People behind a warehouse robot must see from its rear light that it is live. The light shines through a long slot in the plastic shell, and this part fills the slot.

- Slot: 590.8 mm across, 12.2 mm high, with round ends as seen from behind, cut straight forward through a wall 3 mm thick.
- Seen from above, the wall's outer face has a radius of 1,082 mm for 224 mm each side of the middle, and 177 mm from there to the ends. These radii are at the slot's mid-height; the wall leans in by 1° toward the top.
- Behind it lies a flexible LED strip, 10 mm high, which needs a smooth surface to stick to.
- The light must look red and even.
- The outside is flush with the shell, with no edge to catch a sleeve.
- 300 a year, indoors, at 5 to 40 °C.

The lens is a narrow strip that curves in one direction only, which doesn't justify a mould 600 mm long at 300 a year. It is laser cut flat from red acrylic, with round ends, and then bent hot over a former. The acrylic must be a diffusing grade, as a clear red would show each LED as a dot. Whether 4 mm of it blends them depends on their pitch, and is still to be tried on an offcut with the LED strip.

Heat is needed for the tight ends. Forcing a 4 mm strip cold to a 177 mm radius would stretch its surface by about 1%, and acrylic held at that strain crazes with time.

It is 590 mm across and 12 mm high, which leaves 0.4 mm at each end and 0.1 mm above and below for glue. Each round end is half an ellipse, 7 mm long instead of 6 mm. The wall slants by about 36° there, which makes the slot's ends longer along the wall than half circles, and the shoulders of plain half circles would overlap the slot's edge by about 0.07 mm. Those of the ellipses clear it by about 0.1 mm.

The outer face follows the shell's curve but stands upright, while the wall leans by 1°. Its top edge is therefore 0.1 mm proud and its bottom edge 0.1 mm back, which is too little to catch a sleeve. At 4 mm it is thicker than the wall, so it stands 1 mm proud inside. A bead of glue can run along that step, and the LED strip sits on the lens without touching the shell.

The model, in CadQuery:

```python
"""Light lens. The origin is the robot's middle, at the slot's mid-height; the rear is toward -y. The skirt is the shell's leaning wall."""

import math
import cadquery as cq

WIDTH, LENGTH, CORNER_R, END_R = 734, 974, 180, 1085  # plan at the skirt's lower edge
SKIRT_Z = 31
DRAFT = 1
LENS_HALF, LENS_Z, LENS_H, LENS_T = 295, 201, 12, 4
LENS_TIP = 7  # length of each half-elliptical end; the slot is cut straight through a slanting wall


def lean(z):
    """How far the skirt has leant in at that height."""
    return (z - SKIRT_Z) * math.tan(math.radians(DRAFT))


SIDES = (-1, 1)


def plan(height, inset=0):
    """The body's outline as a slab about z = 0: straight flanks, bowed ends, round corners."""
    outline = cq.Workplane("XY").box(WIDTH - 2 * inset, 2 * LENGTH, height)
    for end in (1, -1):
        bow = (
            cq.Workplane("XY")
            .center(0, end * (LENGTH / 2 - END_R))
            .circle(END_R - inset)
            .extrude(height / 2, both=True)
        )
        outline = outline.intersect(bow)
    return outline.edges("|Z").fillet(CORNER_R - inset)


def rear_band(inset, thickness, half, height):
    """A strip along the rear wall, about z = 0."""
    rear = cq.Workplane("XY").box(2 * half, LENGTH / 2, height).translate((0, -LENGTH / 2, 0))
    return plan(height, inset).cut(plan(height, inset + thickness)).intersect(rear)


def lens_end(side):
    """The plane across the lens at the centre of its round end; its normal points outward."""
    corner_x = WIDTH / 2 - CORNER_R
    corner_y = END_R - LENGTH / 2 - math.sqrt((END_R - CORNER_R)**2 - corner_x**2)
    r = CORNER_R - lean(LENS_Z)
    angle = math.asin((LENS_HALF - corner_x) / r) - LENS_TIP / (r - LENS_T / 2)
    out = cq.Vector(side * math.sin(angle), -math.cos(angle), 0)
    return cq.Plane(
        origin=cq.Vector(side * corner_x, corner_y, 0) + out * r,
        xDir=(side * math.cos(angle), math.sin(angle), 0),
        normal=out,
    )


lens = rear_band(lean(LENS_Z), LENS_T, LENS_HALF + LENS_T, LENS_H)
for side in SIDES:
    end_plane = lens_end(side)
    tip = (
        cq.Workplane(end_plane)
        .ellipse(LENS_TIP + 0.01, LENS_H / 2 + 0.01)
        .extrude(3 * LENS_T, both=True)
    )
    waste = (
        cq.Workplane(end_plane)
        .moveTo(1.5 * LENS_H, 0)
        .rect(3 * LENS_H, 2 * LENS_H)
        .extrude(3 * LENS_T, both=True)
        .cut(tip)
    )
    lens = lens.cut(waste)

result = lens
```
